Servo motor shaft, 5,000 a year. Datum: the shoulder of the output end; distances run back from it unless stated.

- Output: 24 k6 x 50 mm forwards, plain, M8 centre thread, run-out class R. A hub sits on the shoulder.
- Front bearing, 30 mm bore, from 13.4 to 29.4 mm. Rear bearing, 20 mm bore, from 194 to 208 mm. Both inner rings must be held both ways.
- Rotor: stamped sheets with a 32 mm bore, from 47 to 177 mm, with a ring at each end whose 4 mm hub has the same bore. All are pressed on from the rear. The front ring is recessed to 51 mm across, ahead of its hub.
- Encoder: a 1:10 taper, 9.25 mm at the shaft's rear face, 212 mm back, drawn in by a central M5 screw.

Loads: 69 Nm from rotor to output, 900 N across the output end at its middle, 200 N along it. Speed 3000 rpm, with frequent reversals.

The diameters fall from a collar towards both ends, so the shaft is turned from C45 bar. It is induction hardened, then ground between 60° centres, so that all seats share one axis and the run-out holds.

The 37 mm collar does two jobs: the front bearing stops on one side, the rotor's front ring on the other. The rotor seat is 32.06 mm with a straight knurl, which carries the torque without a key. Behind it the shaft drops to 26 mm, and the next step, down to 20 mm, is the rear bearing's shoulder. Circlip grooves, 28.6 and 19 mm across, hold both inner rings from the other side.

The weakest section is the 23.4 mm undercut at the output shoulder. There 69 Nm gives 27 MPa of shear and 900 N × 25 mm gives 18 MPa of bending. Together that is about 51 MPa, low for C45 even with reversals.

The rear end has the encoder's taper, 12.5 mm deep, with the M5 thread beyond it.

The model, in build123d:

```python
"""Shaft. Origin: the shoulder of the output end; z points forwards, so distances back from it are negative."""

from math import acos, radians, tan
from build123d import *

SHIELD_LEN = 17
HOUSING_LEN = 194
LEAD_IN = 0.5
TAP_DRILL = {3: 2.5, 4: 3.3, 5: 4.2, 8: 6.8}
DISH_DEPTH = 2
SEAL_SEAT = (42, 7)
LIP_T = 2
FRONT_BEARING, REAR_BEARING = (30, 62, 16), (20, 47, 14)
FRONT_CLIP = (28.6, 1.6, 1.5, 3.5, 5)  # DIN 471 30 x 1.5
REAR_CLIP = (19, 1.3, 1.2, 2.6, 4)  # DIN 471 20 x 1.2
SPRING_ROOM = 2.4
SHOULDER_AT = 3
ROWS = 5
CORE_BORE = 32
CORE_TIGHT = 0.06  # the seat has a straight knurl that stands 0.15 proud, and is drawn plain
ROW_LEN = 26
CORE_LEN = ROWS * ROW_LEN
BALANCE_HUB = 4
END_D, END_FIT, END_LEN = 24, 0.01, 50
END_THREAD, END_DRILL, END_SINK, TAPER_SINK = 19, 25, 11, 10  # 60 degree centres
COLLAR_D, NECK_SHAFT_D, CORE_SEAT_OVER = 37, 26, 9
FRONT_FIT, REAR_FIT = 0.012, 0.007  # m5; and k5, which leaves the fixed bearing the play it needs to bear thrust
RELIEF_W, RELIEF_DEPTH, RELIEF_R = 2, 0.3, 0.4  # DIN 509 E
TAPER_D, TAPER, TAPER_DEPTH, TAPER_THREAD, TAPER_DRILL = 9.25, 0.1, 12.5, 22, 25  # the encoder's 1:10 taper
Z_HOUSING = -SHIELD_LEN
Z_CAP = Z_HOUSING - HOUSING_LEN
Z_SEAL = -DISH_DEPTH - SEAL_SEAT[1]
Z_SPRING = Z_SEAL - LIP_T
Z_FRONT_BEARING = Z_SPRING - SPRING_ROOM - FRONT_BEARING[2]
Z_REAR_BEARING = Z_CAP + SHOULDER_AT
Z_STACK = -47
Z_CORE_END = Z_STACK - CORE_LEN
Z_SHAFT_END = Z_REAR_BEARING - 4
HANGING = (Align.CENTER, Align.CENTER, Align.MAX)
FLIP = Rot(180, 0, 0)


def slope(length, angle):
    return length * tan(radians(angle))


def bend(before, corner, after, r):
    """Where an arc of radius r that rounds the corner begins and ends, and the way it heads there."""
    come, go = (corner - before).normalized(), (after - corner).normalized()
    reach = r * tan(acos(come.dot(go)) / 2) if r else 0
    return (corner - come * reach, come), (corner + go * reach, go)


def stations(corners):
    """Points and headings along a line through corners (point, radius): its ends, and both ends of each bend."""
    points = [point for point, _ in corners]
    bends = [end for k in range(1, len(points) - 1) for end in bend(*points[k - 1:k + 2], corners[k][1])]
    return [(points[0], (points[1] - points[0]).normalized()), *bends, (points[-1], (points[-1] - points[-2]).normalized())]


def line_through(marks):
    """Straights and tangent arcs in turn, from station to station."""
    steps = [(k, a, way, b) for k, ((a, way), (b, _)) in enumerate(zip(marks, marks[1:])) if (b - a).length > 1e-6]
    return Wire([Edge.make_tangent_arc(a, way, b) if k % 2 else Edge.make_line(a, b) for k, a, way, b in steps])


def shape(corners, plane=Plane.XY):
    """A polygon through corners (x, y) or (x, y, radius)."""
    loop = [(Vector(c[0], c[1]), c[2] if len(c) > 2 else 0) for c in corners]
    marks = stations([loop[-1], *loop, loop[0]])[1:-1]
    face = Face(line_through([marks[-1], *marks]))
    return plane * (face if face.normal_at().Z > 0 else -face)


def lathe(corners):
    """Half a section (r, z), to revolve about z."""
    return shape(corners, Plane.XZ)


def tapped(size, thread, drill, sink=True):
    """Half the section of a blind tapped hole that goes down from z = 0."""
    r, core = size / 2, TAP_DRILL[size] / 2
    mouth = [(r + 0.3, 0), (r, -0.3)] if sink else [(r, 0)]
    return [(0, 0), *mouth, (r, -thread), (core, -thread), (core, -drill), (0, -drill - slope(core, 31))]


def solid_of(corners):
    """What half a section (r, z) sweeps about z."""
    with BuildPart() as p:
        revolve(lathe(corners), Axis.Z)
    return p.part


def relief(r, z, way):
    """The undercut where a ground seat of radius r meets its shoulder at z, from the seat to the shoulder."""
    return [(r, z + way * RELIEF_W), (r - RELIEF_DEPTH, z + way * (RELIEF_W - 1)), (r - RELIEF_DEPTH, z, RELIEF_R)]


Z_COLLAR = Z_STACK + BALANCE_HUB
Z_CORE_SEAT_END = Z_CORE_END - CORE_SEAT_OVER
Z_REAR_SHOULDER = Z_REAR_BEARING + REAR_BEARING[2]
Z_FRONT_CLIP = Z_FRONT_BEARING + FRONT_BEARING[2]
FRONT_SEAT_D, REAR_SEAT_D = FRONT_BEARING[0] + FRONT_FIT, REAR_BEARING[0] + REAR_FIT
END_SEAT_D, CORE_SEAT_D = END_D + END_FIT, CORE_BORE + CORE_TIGHT

end, front, collar, core, neck, rear = (d / 2 for d in (END_SEAT_D, FRONT_SEAT_D, COLLAR_D, CORE_SEAT_D, NECK_SHAFT_D, REAR_SEAT_D))
with BuildPart() as p:
    revolve(lathe([
        (0, END_LEN), (end - 1, END_LEN), (end, END_LEN - 1), *relief(end, 0, 1),
        (front - LEAD_IN, 0), (front, -LEAD_IN), *relief(front, Z_FRONT_BEARING, 1),
        (collar - LEAD_IN, Z_FRONT_BEARING), (collar, Z_FRONT_BEARING - LEAD_IN),
        (collar, Z_COLLAR + LEAD_IN), (collar - LEAD_IN, Z_COLLAR), *relief(core, Z_COLLAR, -1)[::-1],
        (core, Z_CORE_SEAT_END + 2), (core - LEAD_IN, Z_CORE_SEAT_END), (neck, Z_CORE_SEAT_END, 1),
        (neck, Z_REAR_SHOULDER + LEAD_IN), (neck - LEAD_IN, Z_REAR_SHOULDER), *relief(rear, Z_REAR_SHOULDER, -1)[::-1],
        (rear, Z_SHAFT_END + LEAD_IN), (rear - LEAD_IN, Z_SHAFT_END), (0, Z_SHAFT_END)]), Axis.Z)
    for (groove_d, width, *_), z in ((FRONT_CLIP, Z_FRONT_CLIP), (REAR_CLIP, Z_REAR_BEARING - REAR_CLIP[1])):
        revolve(lathe([(groove_d / 2, z), (front + 1, z), (front + 1, z + width), (groove_d / 2, z + width)]), Axis.Z, mode=Mode.SUBTRACT)
    with Locations((0, 0, END_LEN)):
        add(solid_of(tapped(8, END_THREAD, END_DRILL, sink=False)), mode=Mode.SUBTRACT)
        Cone(0, END_SINK / 2, END_SINK / 2 / tan(radians(30)), align=HANGING, mode=Mode.SUBTRACT)
    with Locations(Pos(0, 0, Z_SHAFT_END) * FLIP):
        add(solid_of(tapped(5, TAPER_THREAD, TAPER_DRILL, sink=False)), mode=Mode.SUBTRACT)
        Cone((TAPER_D - TAPER * TAPER_DEPTH) / 2, TAPER_D / 2, TAPER_DEPTH, align=HANGING, mode=Mode.SUBTRACT)
        Cone(0, TAPER_SINK / 2, TAPER_SINK / 2 / tan(radians(30)), align=HANGING, mode=Mode.SUBTRACT)

result = p.part
```
